Around the body of a vacuum pump this part holds 1.9 L of oil and passes 600 W to the 20 L/s of air that a fan blows rearward along both sides, at 40 K above a 35 °C room and with up to 0.5 bar inside. Counting back from its open front, and out and up from the shaft, the contents reach 271 mm back, 72 mm out, 78 mm down and 120 mm up; the housing in front has M8 threads 95 mm out at both sides, at −83, 23.5 and 126 mm, and a 6 mm dowel 80 mm out at each side, at 132 mm; a 51.9 mm inlet spigot that floats 0.5 mm enters 58 mm back and 38 mm to one side, its flange held by four M5 screws on a 65 mm circle; an M36 × 1.5 exhaust port stands 252 mm back and 46 mm to the other, both seated 139 mm up. The rear must show the oil level at 21 mm up and take an M12 drain plug, the top takes an M26 × 1.5 fill plug, rails lie 100 mm down, the bay is 250 mm wide, and we build 600 a year.

A deep box with cooling fins suits casting, and 600 a year would not repay a die-casting tool this large, so it is sand-cast in A356 with a core for the room. The mould parts on the vertical plane through the shaft. Eight fins on each side then draw straight out, tapering from 6 to 4 mm.

The fins stand 24.5 mm high and 276 mm long. The lugs leave the fan's air six channels on each side, 19 mm wide at the wall: 12 × (2 × 24.5 + 19) × 276 = 0.23 m². At 3.4 m/s this sheds about 25 W/m²K. The air warms by 9 K on its way, so it is 35 K cooler than the case on average and takes 0.23 × 25 × 35 = 200 W; the 0.24 m² in still air adds 0.24 × 10 × 40 = 100 W. So the case alone passes only some 300 W of the 600. For the rest, the end wall has a second M12 × 1.5 port, 60 mm above the drain and on a pad like the drain's. We ask the pump's designer for an oil cooler with its own pump and fan, good for 350 W at 40 K, to run between the two: 650 W in all. A tee in the drain hole feeds it and still takes the drain plug. The case stays 216 mm wide.

Walls are 6 mm. The roof is at least 14 mm thick under the ports' milled seats, for their threads. The inlet hole is 53.5 mm, so the spigot can float. Inside pressure pushes the case off with 154 × 218 × 0.05 = 1.7 kN, or 280 N for each of six screws. These sit in lugs outside the walls, where they can't leak oil.

The window is let into a thickened part of the end wall. The drain hole's edge is 2 mm above the lowest floor, so little old oil stays behind.

CAD program (FreeCAD, mm):

```python
"""Oil case."""

import math
import FreeCAD as App
import Part
from FreeCAD import Vector

DRAFT = 1  # castings fall away from their parting
STOCK = 5  # on the castings' machined faces
PITCH = {3: 0.5, 4: 0.7, 5: 0.8, 6: 1, 8: 1.25}
CLEAR = {3: 3.4, 4: 4.5, 5: 5.5, 6: 6.6, 8: 9}
RING_SET = 1.5
SINK_D = 14
TOP = 143
HALF_W = 108
CORNER_R = 11
CASE_L, CASE_HALF, CASE_TOP, CASE_BOTTOM, CASE_R, WALL = 293, 83, 142, -99, 6, 6
SUMP, ROOF, END = CASE_BOTTOM + WALL, 125, WALL - CASE_L  # the roof is thick under the ports
ROOM = [(40, SUMP), (END, SUMP), (END, ROOF), (-222, ROOF), (-200, ROOF + 8), (-125, ROOF + 8), (-102, ROOF), (40, ROOF)]
FLANGE_L, FLANGE_HALF, LUG_L, LUG_R = 8, 91, 22, 2.5
LUGS = [(CASE_BOTTOM, -63), (9, 38), (108, TOP)]
SCREWS_Y, SCREWS_Z = (-95, 95), (-83, 23.5, 126)
CASE_SCREWS = [(y, z) for y in SCREWS_Y for z in SCREWS_Z]
CASE_GRIP = 14
CASE_DOWELS = [(-80, 132), (80, 132)]  # holes for the housing's two dowels
FINS, FIN_PITCH, FIN_LOW, FIN_L, FIN_ROOT, FIN_TIP = 8, 25, -64, 276, 6, 4
PORT_SEAT, INLET, EXHAUST, FILL = 139, (-58, 38), (-252, -46), (-261, 55)
INLET_SPOT, EXHAUST_SPOT, FILL_SPOT, FILL_D, FILL_SEAT = 80, 55, 34, 26, 136
DRAIN, DRAIN_D, DRAIN_SEAT, DRAIN_SPOT = (-61, -85), 12, 2.5, 19
COOLER = (DRAIN[0], DRAIN[1] + 60)  # the oil cooler's return, a port like the drain
WINDOW = (54, 21)
FRAME, GLASS, SIGHT = (116, 32), (78, 24), (64, 12)  # length and width
FRAME_SEAT = 6
GLASS_T = 4
FRAME_SCREWS = (-48, 48)
FRAME_TAP = 6.5
PANE_RING = (74, 20)
PANE_SET = 2
GLASS_BACK, WINDOW_PLAY = FRAME_SEAT + GLASS_T, 0.6
WINDOW_STEPS = [((length + WINDOW_PLAY, width + WINDOW_PLAY), depth) for (length, width), depth in
                [(FRAME, FRAME_SEAT), (GLASS, GLASS_BACK + 0.3), (PANE_RING, GLASS_BACK + PANE_SET), (SIGHT, 21)]]
DOWEL_DEPTH = 10
DOWEL_FREE = 6.1
INLET_PCD = 65
INLET_HOLE = 53.5
EXHAUST_THREAD = 36
EXHAUST_RING_D = 42


def circle_of(pcd, count, start, at=(0, 0)):
    turns = [math.radians(start + 360 * k / count) for k in range(count)]
    return [(at[0] + pcd / 2 * math.cos(a), at[1] + pcd / 2 * math.sin(a)) for a in turns]


INLET_SCREWS = circle_of(INLET_PCD, 4, 45)


def about(at, points):
    return [(at[0] + u, at[1] + v) for u, v in points]


def on(side, level, points):
    """Places on the face that looks toward side; points give the other two coordinates."""
    k = "XYZ".index(side[1])
    way = Vector(*[(int(side[0] + "1") if i == k else 0) for i in range(3)])
    return [(Vector(*p[:k], level, *p[k:]), way) for p in points]


def holes(shape, places, d, depth):
    return shape.cut([Part.makeCylinder(d / 2, depth, p, way * -1) for p, way in places])


def spot_faces(shape, places, d, height=12):
    return shape.cut([Part.makeCylinder(d / 2, height, p, way) for p, way in places])


def tapped(shape, places, d, depth):
    shape = holes(shape, places, d, depth)
    return holes(shape, places, d - PITCH[d], depth + 2 * PITCH[d])


def outline(corners, at, inset=0):
    """A closed wire of (u, v) corners, which at puts in space; a third number rounds that corner."""
    points = [Vector(c[0], c[1], 0) for c in corners]
    count = len(points)
    ways = [(points[(k + 1) % count] - points[k]).normalize() for k in range(count)]
    area = sum(points[k - 1].x * points[k].y - points[k - 1].y * points[k].x for k in range(count))
    spin = 1 if area > 0 else -1
    stops = []
    for k, corner in enumerate(corners):
        a, b = ways[k - 1], ways[k]
        inward_a = Vector(-a.y, a.x, 0) * spin
        inward_b = Vector(-b.y, b.x, 0) * spin
        tip = points[k] + (inward_a + inward_b) * (inset / (1 + inward_a.dot(inward_b)))
        if len(corner) == 3:
            convex = (a.x * b.y - a.y * b.x) * spin > 0
            radius = corner[2] - inset if convex else corner[2] + inset
            half_turn = a.getAngle(b) / 2
            reach = radius * math.tan(half_turn)
            middle = tip + (b - a).normalize() * (radius / math.cos(half_turn) - radius)
            stops.append([tip - a * reach, middle, tip + b * reach])
        else:
            stops.append([tip])
    stops = [[at(p.x, p.y) for p in stop] for stop in stops]
    edges = []
    for k, stop in enumerate(stops):
        if len(stop) == 3:
            edges.append(Part.Arc(*stop).toShape())
        edges.append(Part.LineSegment(stop[-1], stops[(k + 1) % count][0]).toShape())
    return Part.Wire(edges)


def drafted(corners, half):
    """A cast block that parts at y = 0."""
    parting = outline(corners, lambda x, z: Vector(x, 0, z))
    end = outline(corners, lambda x, z: Vector(x, half, z), half * math.tan(math.radians(DRAFT)))
    block = Part.makeLoft([parting, end], True, True)
    return block.fuse(block.mirror(Vector(0, 0, 0), Vector(0, 1, 0))).removeSplitter()


def slab(x0, x1, z0, z1, half, shoulder=0):
    block = drafted([(x0, z0), (x1, z0), (x1, z1), (x0, z1)], half)
    if shoulder:
        block = block.makeFillet(shoulder, [e for e in sides(block, half)
                                            if e.BoundBox.ZLength < 0.01 and e.CenterOfMass.z > (z0 + z1) / 2])
    return block


def sides(block, half):
    return [e for e in block.Edges if abs(abs(e.CenterOfMass.y) - half) < 0.01]


def case_casting():
    root = CASE_HALF - 0.3
    flank = [(root - 1, 8), (root, 8), (root, FIN_ROOT / 2, 3), (HALF_W - 0.5, FIN_TIP / 2, 1.5)]
    profile = outline(flank + [(y, -z, *r) for y, z, *r in flank[::-1]], lambda y, z: Vector(2, y, z))
    plan = outline([(2, root - 1), (1, HALF_W), (1 - FIN_L, HALF_W, 10), (-FIN_L, root - 1)],
                   lambda x, y: Vector(x, y, -10))
    fin = Part.Face(profile).extrude(Vector(-CASE_L, 0, 0)).common(Part.Face(plan).extrude(Vector(0, 0, 20)))
    pair = [fin, fin.mirror(Vector(0, 0, 0), Vector(0, 1, 0))]

    case = drafted([(-CASE_L, CASE_BOTTOM, CASE_R), (STOCK, CASE_BOTTOM), (STOCK, CASE_TOP), (-CASE_L, CASE_TOP, CASE_R)], CASE_HALF)
    case = case.makeFillet(CASE_R - 1.5, [e for e in sides(case, CASE_HALF) if e.CenterOfMass.x < 0])
    case = case.fuse(slab(-FLANGE_L, STOCK, CASE_BOTTOM, TOP, FLANGE_HALF)).removeSplitter()
    for z0, z1 in LUGS:
        lug = slab(-LUG_L, STOCK, z0, z1, HALF_W, CORNER_R * (z1 == TOP))
        lug = lug.makeFillet(LUG_R, [e for e in lug.Edges if e.CenterOfMass.x < 3 - LUG_L
                                     and e.CenterOfMass.z > z0 + 3 and abs(e.CenterOfMass.y) > 1])
        case = case.fuse(lug).removeSplitter()
    fins = [f.translated(Vector(0, 0, FIN_LOW + k * FIN_PITCH)) for k in range(FINS) for f in pair]
    return case.multiFuse(fins).removeSplitter()


def case_room():
    half = CASE_HALF - WALL
    room = drafted([ROOM[0], *[(*p, 7) for p in ROOM[1:-1]], ROOM[-1]], half)
    room = room.makeFillet(4, [e for e in sides(room, half) if e.CenterOfMass.x < 0])
    for (y, z), height, thickness in [(WINDOW, FRAME[0], 11), (DRAIN, 28, 7), (COOLER, 28, 7)]:  # pads behind window and ports
        u, v = CASE_HALF - abs(y) + 20, (height + 8) / 2
        middle = (math.copysign(CASE_HALF, y), z)
        corners = [(*p, 10) for p in about(middle, [(-u, -v), (u, -v), (u, v), (-u, v)])]
        pad = Part.Face(outline(corners, lambda y, z: Vector(END, y, z)))
        room = room.cut(pad.extrude(Vector(thickness, 0, 0)))
    return room.removeSplitter()


def slot(length, width, depth):
    """An upright slot into the end of the case, at the window."""
    r, h = width / 2, (length - width) / 2
    a, b, c, d, low, high = [Vector(-CASE_L, y, z) for y, z in
                             about(WINDOW, [(r, -h), (r, h), (-r, h), (-r, -h), (0, -h - r), (0, h + r)])]
    wire = Part.Wire([Part.LineSegment(a, b).toShape(), Part.Arc(b, high, c).toShape(),
                      Part.LineSegment(c, d).toShape(), Part.Arc(d, low, a).toShape()])
    return Part.Face(wire).extrude(Vector(depth, 0, 0))


case = case_casting().cut(case_room())
case = case.cut(Part.makeBox(50, 300, 400, Vector(0, -150, -200)))
case = holes(case, on("+X", 0, CASE_SCREWS), CLEAR[8], LUG_L)
case = holes(case, on("+X", 0, CASE_DOWELS), DOWEL_FREE, DOWEL_DEPTH)
case = spot_faces(case, on("-X", -CASE_GRIP, CASE_SCREWS), SINK_D)
for at, seat, spot, d in [(INLET, PORT_SEAT, INLET_SPOT, INLET_HOLE), (EXHAUST, PORT_SEAT, EXHAUST_SPOT, EXHAUST_THREAD),
                          (FILL, FILL_SEAT, FILL_SPOT, FILL_D)]:
    case = spot_faces(case, on("+Z", seat, [at]), spot)
    case = holes(case, on("+Z", seat, [at]), d, 20)
case = holes(case, on("+Z", PORT_SEAT, [EXHAUST]), EXHAUST_RING_D, RING_SET)
case = tapped(case, on("+Z", PORT_SEAT, about(INLET, INLET_SCREWS)), 5, 9.5)
for (length, width), depth in WINDOW_STEPS:
    case = case.cut(slot(length, width, depth))
case = tapped(case, on("-X", FRAME_SEAT - CASE_L, about(WINDOW, [(0, z) for z in FRAME_SCREWS])), 4, FRAME_TAP)
case = spot_faces(case, on("-X", DRAIN_SEAT - CASE_L, [DRAIN, COOLER]), DRAIN_SPOT)
case = holes(case, on("-X", DRAIN_SEAT - CASE_L, [DRAIN, COOLER]), DRAIN_D, 20)

result = case.removeSplitter()
Part.show(result)
```
